This is the right half of a round guard over the cable loop at a robot's foot. It must come off for cable work while the connection boxes stay on.

Heights are from the floor, radii from the vertical axis. Angles start at the right, seen from the front, and run anticlockwise from above.

- The foot's rim is at 45 mm; a rotating disc, left as cast, is at 392.
- The cables and their lining need a clear inner radius of 221 mm. The lining is 3 mm thick and ends at 82 degrees, short of the rear seam.
- The other half covers 87.1 to 266.9 degrees. It has M5 threads at -90 degrees, heights 110 and 310. Its two screw holes at 90 degrees, heights 328 and 366, need M5 threads in this half.
- The base has M5 threads at radius 221, 49 degrees, heights 90 and 291.5.
- A cast portal fills the rear from 53.7 degrees, up to 300.
- A box with its seal starts at 39 degrees, heights 115 to 282.

The cables press on it lightly. Spatter lands on it. We build 1,500 robots a year.

The guard carries almost nothing, so 1.5 mm DC01 sheet is enough. It is laser-cut flat with all its openings and rolled to an inner radius of 221 mm. Two 3 mm tabs with the M5 threads for the rear seam are welded in behind its edge, and then it is powder-coated. They reach from 83 to 93 degrees, beyond the end of the lining and flush with its inner face, so they take no room from the cables. The tabs are parts of their own, so the model leaves them out. A pressed shell would need a large tool for no gain.

The half is 341 mm high, from 46 to 387. That leaves 1 mm over the foot and 5 mm under the disc, whose cast face isn't exact. It spans -92.9 to 86.9 degrees, which leaves a narrow gap at both seams.

One cutout clears the portal from 53.3 degrees, up to 301. A second clears the box from 38.3 degrees, between 114 and 283, so the half pulls off past it. Above the portal a band 86 mm high carries the sheet on to the rear seam. Four 5.5 mm holes meet the M5 threads, two at the front seam and two on the base.

The model, in build123d:

```python
"""Drum right. Its lower edge is at z = 0, which is 46 above the floor."""

from math import acos, asin, degrees, radians, sin, tan
from build123d import *

CLEAR = {3: 3.4, 4: 4.5, 5: 5.5, 6: 6.6, 8: 9, 10: 11, 12: 13.5, 20: 22}
SHEET = 1.5
FOOT_RIM = 45
DRUM_R, DRUM_TOP = 221, 387  # inside; its edge stays 5 under the disc, which is left as cast
DRUM_SCREWS_FRONT, DRUM_SCREWS_REAR, DRUM_SEAM = (110, 310), (328, 366), 3  # heights; the seam's angle beside them
WING_ANGLE = 41
WING_SCREWS = (90, 291.5)
PORTAL_X = 131
PORTAL_Z = (46, 300)
BOX_Y = (142, 286)
BOX_Z = (118, 279)


def on(plane, u=0, v=0, w=0, turn=0, flip=False):
    """A plane shifted and turned within another; flipped, it looks the other way."""
    return Plane(plane.location * Pos(u, v, w) * Rot(0, 0, turn) * Rot(180 * flip, 0, 0))


def radial(plane, r, angle, w=0):
    """A plane on a cylinder about the plane's normal, looking outward."""
    return Plane(plane.location * Rot(0, 0, angle) * Pos(r, 0, w) * Rot(0, 90, 0))


def rounded(points):
    """A closed outline through (u, v) or (u, v, corner radius)."""
    spots, arcs, ends = [Vector(*p[:2]) for p in points], [], []
    for k, (p, at) in enumerate(zip(points, spots)):
        start = end = at
        if len(p) == 3:
            back, ahead = (spots[k - 1] - at).normalized(), (spots[(k + 1) % len(spots)] - at).normalized()
            half = acos(back.dot(ahead)) / 2
            start, end = at + back * (p[2] / tan(half)), at + ahead * (p[2] / tan(half))
            arcs.append(Edge.make_three_point_arc(start, at + (back + ahead).normalized() * (p[2] / sin(half) - p[2]), end))
        ends.append((start, end))
    lines = [Edge.make_line(a[1], b[0]) for a, b in zip(ends, ends[1:] + ends[:1]) if (a[1] - b[0]).length > 1e-6]
    sheet = Face(Wire.combine(lines + arcs)[0])
    return sheet if sheet.normal_at().Z > 0 else -sheet


def sector(r0, r1, z0, z1, start, end, mode=Mode.ADD, draft=0):
    lean = abs(z1 - z0) * tan(radians(draft))
    revolve(on(Plane.XY, turn=start) * (Plane.XZ * rounded([(r0, z0), (r1, z0), (r1 - lean, z1), (r0 + lean, z1)])), Axis.Z, end - start, mode=mode)


DRUM_H, DRUM_NOTCH = DRUM_TOP - FOOT_RIM - 1, degrees(acos((PORTAL_X + 1) / DRUM_R))
BOX_NOTCH = degrees(asin((BOX_Y[0] - 5) / DRUM_R))


def shell_holes(r, d, spots):
    """Holes in a rolled sheet at (angle, height)."""
    for angle, z in spots:
        with Locations(radial(Plane.XY, r, angle, z)):
            Cylinder(d / 2, 10, mode=Mode.SUBTRACT)


def drum_span(side):
    return -90 * side - DRUM_SEAM + 0.1, -90 * side - DRUM_SEAM + 179.9


side = 1

low = FOOT_RIM + 1
with BuildPart() as part:
    sector(DRUM_R, DRUM_R + SHEET, 0, DRUM_H, *drum_span(side))
    sector(DRUM_R - 1, DRUM_R + 3, 0, PORTAL_Z[1] + 1 - low, DRUM_NOTCH, 180 - DRUM_NOTCH, Mode.SUBTRACT)
    sector(DRUM_R - 1, DRUM_R + 3, BOX_Z[0] - 4 - low, BOX_Z[1] + 4 - low, BOX_NOTCH, 180 - BOX_NOTCH, Mode.SUBTRACT)  # it comes off with the boxes in place
    shell_holes(DRUM_R, CLEAR[5], [(-90 * side, z - low) for z in (DRUM_SCREWS_FRONT if side > 0 else DRUM_SCREWS_REAR)])
    shell_holes(DRUM_R, CLEAR[5], [(90 - side * WING_ANGLE, z - low) for z in WING_SCREWS])

result = part.part
```
